The footplate of a standing wheelchair needs support under its toe end. At the heel end there is a cross tube of 25 mm square steel; measure forward from its front face and sideways from the chair's middle. The footplate is a 3 mm sheet, 328 mm wide with 25 mm front corners, and ends 90 mm ahead. It lies level with the cross tube's top and takes two M6 through-screws 77 mm ahead, 80 mm to each side. A small caster's bracket will be welded under the middle of the front. With the footplate off the floor, a person may stand on its toe end with 1300 N. We make 400 a year, and the toe end gets knocked against kerbs and door frames.

This edge hits things, so it should be one smooth piece with no corner joints. I bend a U from S355 round tube, 22 mm across with 1.5 mm wall. Its legs are 145 mm either side of the middle and its front runs 77 mm ahead, right under the screws. That keeps it within the sheet's outline.

The 44 mm bend radius is twice the tube's diameter, which so thin a wall takes without kinking if it is bent over a mandrel. It leaves 33 mm straight at each leg, and a straight front wide enough for the screws and the caster's bracket.

Standing on the toe end puts 650 N on each leg at 77 mm: 50 N m on 464 mm³, or 108 MPa at the weld. A screw would crush so thin a tube, so the two holes are 10.1 mm, for crush tubes welded through.

CAD program (CadQuery, mm):

```python
"""Foot bow. x = 160 is the cross tube's front face; z = 0 is the bow's middle, 11 below the cross tube's top."""

import cadquery as cq

SIDES = (-1, 1)  # right, left
TUBE = 25
THIN_WALL = 1.5
HALF = TUBE / 2
CRUSH_D = {6: 10, 8: 12}
CRUSH_HOLE = {screw: d + 0.1 for screw, d in CRUSH_D.items()}
FOOT_TUBES = (85, 147.5)
BOW_D, BOW_Y, BOW_X, BOW_R, BOW_SCREW_Y = 22, 145, 237, 44, 80
BOW_START = FOOT_TUBES[1] + HALF

bow_path = (
    cq.Workplane("XY")
    .moveTo(BOW_START, -BOW_Y)
    .lineTo(BOW_X - BOW_R, -BOW_Y)
    .tangentArcPoint((BOW_X, -BOW_Y + BOW_R), relative=False)
    .lineTo(BOW_X, BOW_Y - BOW_R)
    .tangentArcPoint((BOW_X - BOW_R, BOW_Y), relative=False)
    .lineTo(BOW_START, BOW_Y)
)

screw_holes = (
    cq.Workplane("XY")
    .pushPoints([(BOW_X, s * BOW_SCREW_Y) for s in SIDES])
    .circle(CRUSH_HOLE[6] / 2)
    .extrude(BOW_D, both=True)
)

bow = (
    cq.Workplane("YZ", origin=(BOW_START, -BOW_Y, 0))
    .circle(BOW_D / 2)
    .circle(BOW_D / 2 - THIN_WALL)
    .sweep(bow_path)
    .cut(screw_holes)
)

result = bow
```
